This is the floor of a quadcopter's fuselage: electronics above, four arms clamped below. Datum is the frame's centre, nose toward -x; sizes in mm.

- Arms: M4 screws from below, on the diagonals at radius 30 and 62, and at (-24, 0). Threads belong in this part, up to 340 N each.
- M3 standoffs above: (-155, ±17), (-62, ±22), (60, ±22), (157, ±21.5).
- Controller: M3 on a 30.5 square at the centre.
- Video boards at x -103 and 106.5: 20 and 25.5 squares in M2, 30.5 in M3. They run hot.
- Two camera plates above: tabs 8 long, 2 thick, 2.2 high at (-135, ±11), removable by hand.
- Battery leads come up on the centre line near x -35 and 50. Straps hold loose gear along the edges.

Stay behind x -161.5. We make 400 a year.

Almost everything bolts to this plate, so I make it one flat piece, routed from 4 mm carbon-epoxy sheet with 0/45/90 plies. It is 321.5 mm long. The electronics bays are 70 mm wide, and the centre widens to 114 mm to support the arm roots.

Carbon sheet holds M4 threads poorly, so the nine arm screws get broaching nuts in 6.4 mm holes. These mouths are left sharp for the knurl to bite. Each nut's flange sits on the upper face, so the screw pulls it against the plate.

The camera tabs enter pockets 8.2 x 2.2 mm and 2.5 mm deep, with relieved corners. The 0.1 mm a side lets them slip out by hand, and 1.5 mm of sheet remains below.

Both video seats carry all three hole squares, with slots and small openings between them for air. Windows 9 and 16 mm square pass the leads. Long slots near the edges take straps.

The part in build123d (millimetres):

```python
"""Middle plate, drawn upside down: z = 0 is its upper face, with the tab pockets and nut flanges; the arms lie against z = 4."""

import math
from build123d import *

MIDDLE_T = 4
SIDE_T = 2
EDGE_BREAK = 0.3
M2_CLEAR = 2.2
M3_CLEAR = 3.2
SMALL_HOLE = 3
PRESS_HOLE = 6.4
ARM_ANGLES = (45, 135, 225, 315)
ROOT_SCREW_R = (30, 62)
CENTRE_HOLE = 5.5
STACK_SQUARE = 30.5
SEAM_SCREW_X = 24
NOSE_POST, TAIL_POST = (-155, 17), (157, 21.5)
FRONT_POST = (-62, 22)
REAR_POST = (60, 22)
POSTS = [(x, side * y) for x, y in (NOSE_POST, FRONT_POST, REAR_POST, TAIL_POST) for side in (1, -1)]
BAY_W, WAIST_W, NECK_W, TAIL_W = 70, 54, 52, 51
WING_L, WING_W = 102, 114
NOSE_EAR = [(-151, 11.5, 5), (-160.5, 15, 4), (-160.5, 22, 3)]
FRONT_BAY = [(-149, NECK_W / 2, 20), (-132, NECK_W / 2, 10), (-119, BAY_W / 2, 15), (-68.5, BAY_W / 2, 5), (-59.5, WAIST_W / 2, 3)]
WING = [(-WING_L / 2, WAIST_W / 2, 3), (-WING_L / 2, WING_W / 2, 6), (WING_L / 2, WING_W / 2, 6), (WING_L / 2, WAIST_W / 2, 3)]
REAR_BAY = [(57.5, WAIST_W / 2, 3), (66.5, BAY_W / 2, 5)]
TAIL = [(120, BAY_W / 2, 12), (132, TAIL_W / 2, 15), (161, TAIL_W / 2, 3.5), (161, 17, 6), (159.5, 13, 6)]
EDGE_SLOT_W, EDGE_SLOT_R = 4, 0.8
BAY_SLOTS, BAY_SLOT_Y = [(-92.5, 55), (94, 63)], 29.5  # middle, length
WING_SLOT_L, WING_SLOT_Y = 62, 50
SEATS_X = (-103, 106.5)
SEAT_SQUARES = {20: M2_CLEAR, 25.5: M2_CLEAR, 30.5: M3_CLEAR}  # video transmitter seats: 20, 25.5 and 30.5 mm squares
VENT_SLOT_R, VENT_SLOT = 15.5, (20.5, 3)
VENT_TRAPEZOID = [(9.7, 4.6, 0.8), (12.3, 7.2, 0.8)]
VENT_TRIANGLE = [(4.7, 0, 0.8), (7.5, 2.8, 0.8)]
DECK_SMALL_HOLES_X = (-135, -77, -43.5, 77, 135.5)
LEAD_WINDOWS, LEAD_WINDOW_R = [(-35.5, 9), (50, 16)], 1.2  # middle, side
TAIL_SLOT_AT, TAIL_SLOT = (145.5, 10), (12, 2.2)
SLOT_EAR_D = 1.8  # relief at the corners of a square-ended slot
TILT_X = -173
CAMERA_W = 20  # between the two camera plates
TAB_L = 8
MIDDLE_TAB_X = 38
TAB_POCKET_DEPTH = 2.5
TAB_PLAY = 0.2  # in length and in width, so that the camera plates come out by hand
TAB_SLOT = (TAB_L + TAB_PLAY, SIDE_T + TAB_PLAY)
SIDE_Y = (CAMERA_W + SIDE_T) / 2


def polar(radius, angle):
    return radius * math.cos(math.radians(angle)), radius * math.sin(math.radians(angle))


def square(side):
    return [(i * side / 2, j * side / 2) for i in (-1, 1) for j in (-1, 1)]


def both_sides(corners):
    """Corners on the +y side, followed by their mirror images."""
    return [*corners, *((x, -y, r) for x, y, r in reversed(corners) if y)]


def both_ends(corners):
    """Corners on the +x side, followed by their mirror images."""
    return [*corners, *((-x, y, r) for x, y, r in reversed(corners))]


def rounded(corners):
    """A face through the corners (x, y, radius)."""
    with BuildSketch() as sketch:
        with BuildLine():
            Polyline([(x, y) for x, y, _ in corners], close=True)
        make_face()
        for x, y, radius in corners:
            if radius:
                fillet(sketch.vertices().sort_by_distance((x, y, 0))[0], radius)
    return sketch.sketch


def edge_slots(slots, y):
    """Strap slots along both edges of a deck, their ends cut at 45 degrees."""
    faces = []
    for x, length in slots:
        for side in (1, -1):
            half = [(length / 2, side * (y - EDGE_SLOT_W / 2), EDGE_SLOT_R), (length / 2 - EDGE_SLOT_W, side * (y + EDGE_SLOT_W / 2), 2)]
            faces.append(rounded([(x + u, v, r) for u, v, r in both_ends(half)]))
    return faces


def eared_slot(length, width):
    """A square-ended slot along x, with the cutter's relief at each corner."""
    with BuildSketch() as slot:
        Rectangle(length, width)
        with GridLocations(length - SLOT_EAR_D, width, 2, 2):
            Circle(SLOT_EAR_D / 2)
    return slot.sketch


STACK_HOLES = square(STACK_SQUARE)
HUB_SCREWS = [polar(r, a) for r in ROOT_SCREW_R for a in ARM_ANGLES] + [(-SEAM_SCREW_X, 0)]

outline = rounded(both_sides(NOSE_EAR + FRONT_BAY + WING + REAR_BAY + TAIL))
slots = edge_slots(BAY_SLOTS, BAY_SLOT_Y) + edge_slots([(0, WING_SLOT_L)], WING_SLOT_Y)
vents = [rounded(both_sides(corners)) for corners in (VENT_TRAPEZOID, VENT_TRIANGLE)]
tab_slot, tail_slot = eared_slot(*TAB_SLOT), eared_slot(*TAIL_SLOT)
with BuildPart() as plate:
    extrude(outline, MIDDLE_T, dir=(0, 0, 1))
    for slot in slots:
        extrude(slot, MIDDLE_T, dir=(0, 0, 1), mode=Mode.SUBTRACT)
    with BuildSketch():
        for x, side in LEAD_WINDOWS:
            with Locations((x, 0)):
                RectangleRounded(side, side, LEAD_WINDOW_R)
    extrude(amount=MIDDLE_T, mode=Mode.SUBTRACT)
    Hole(CENTRE_HOLE / 2)
    with Locations(POSTS + STACK_HOLES):
        Hole(M3_CLEAR / 2)
    with Locations([(x, 0) for x in DECK_SMALL_HOLES_X]):
        Hole(SMALL_HOLE / 2)
    # Pockets for the tabs of the camera side plates
    with BuildSketch():
        with Locations((TILT_X + MIDDLE_TAB_X, 0)), GridLocations(0, 2 * SIDE_Y, 1, 2):
            add(tab_slot)
    extrude(amount=TAB_POCKET_DEPTH, mode=Mode.SUBTRACT)
    faces = plate.faces().filter_by(Axis.Z).sort_by(Axis.Z)
    chamfer(faces[0].edges() + faces[-1].edges(), EDGE_BREAK)
    with Locations(HUB_SCREWS):
        Hole(PRESS_HOLE / 2)
    with BuildSketch():
        with Locations([(x, 0) for x in SEATS_X]):
            for side, hole in SEAT_SQUARES.items():
                with GridLocations(side, side, 2, 2):
                    Circle(hole / 2)
            with PolarLocations(VENT_SLOT_R, 4):
                SlotOverall(*VENT_SLOT, rotation=90)
            with PolarLocations(0, 4):
                add(vents)
        with Locations((TAIL_SLOT_AT[0], 0)), GridLocations(0, 2 * TAIL_SLOT_AT[1], 1, 2):
            add(tail_slot)
    extrude(amount=MIDDLE_T, mode=Mode.SUBTRACT)

result = plate.part
```
